Provide a seat for the main camera head on the forearm of a mobile robot. The head pans on a small gearmotor that hangs beneath the seat, with its output pointing up.

- The forearm is a 30 mm square steel tube. The head's pan axis is 33 mm from the tube's left side, square to the tube's top.
- The gearmotor's case is 56 mm square. It has four M4 threads on a 44 mm square, 10 mm deep, round a 32 mm output hub that rises 10 mm above the case.
- The hub must stand clear above the seat, to take the camera's bracket. The bracket's corners swing 42 mm from the pan axis, and so pass over the tube.
- The head weighs about 3 kg, and its centre of mass can lie 50 mm beyond the pan axis. Allow for 5 g jolts.
- Outdoor use, 25 a year.

A flat plate cantilevered from the tube's side is enough. It is S355, so that it can be welded to the steel forearm, and 5 mm thick, so that half of the 10 mm hub stands above it. It is welded on with its top 4 mm below the tube's top; the hub then ends 1 mm above the tube, and the bracket turns clear of it.

The plate is 64 mm along the tube and reaches 65 mm out, which covers the 56 mm case with a 4 mm rim. A 34 mm hole passes the hub with 1 mm all round, and four 4.5 mm holes take the screws from above.

A 5 g jolt on 3 kg is 147 N. At the weld it acts 83 mm out: 12.2 N m on 64 × 5² / 6 = 267 mm³, or 46 MPa. Across the large hole only 30 mm of width is left, but the lever is down to 50 mm, which gives 59 MPa. Both are low for this steel.

The plate is laser-cut. Its two free corners are rounded to 6 mm, and it is coated with the forearm.

The model, in CadQuery:

```python
"""Pan plate. x counts from the robot's middle plane, and the tube's left side lies at x = 93; y runs along the forearm from the elbow pivot; z = 0 is the underside, against the gearmotor."""

import cadquery as cq

WALL = 5
FORE_X = 108
FORE_TUBE = 30
HEAD_SCREWS = 44
TOP_HEAD = (60, -80)

x, u = TOP_HEAD
length = FORE_X - FORE_TUBE / 2 - (x - 32)

result = (
    cq.Workplane("XY", origin=(x - 32, u, 0))
    .box(length, 64, WALL, centered=(False, True, False))
    .edges("|Z and <X")
    .fillet(6)
)

holes = (
    cq.Workplane("XY", origin=(x, u, 0))
    .circle(34 / 2)
    .extrude(WALL)
    .rarray(HEAD_SCREWS, HEAD_SCREWS, 2, 2)
    .circle(4.5 / 2)
    .extrude(WALL)
)

result = result.cut(holes)
```
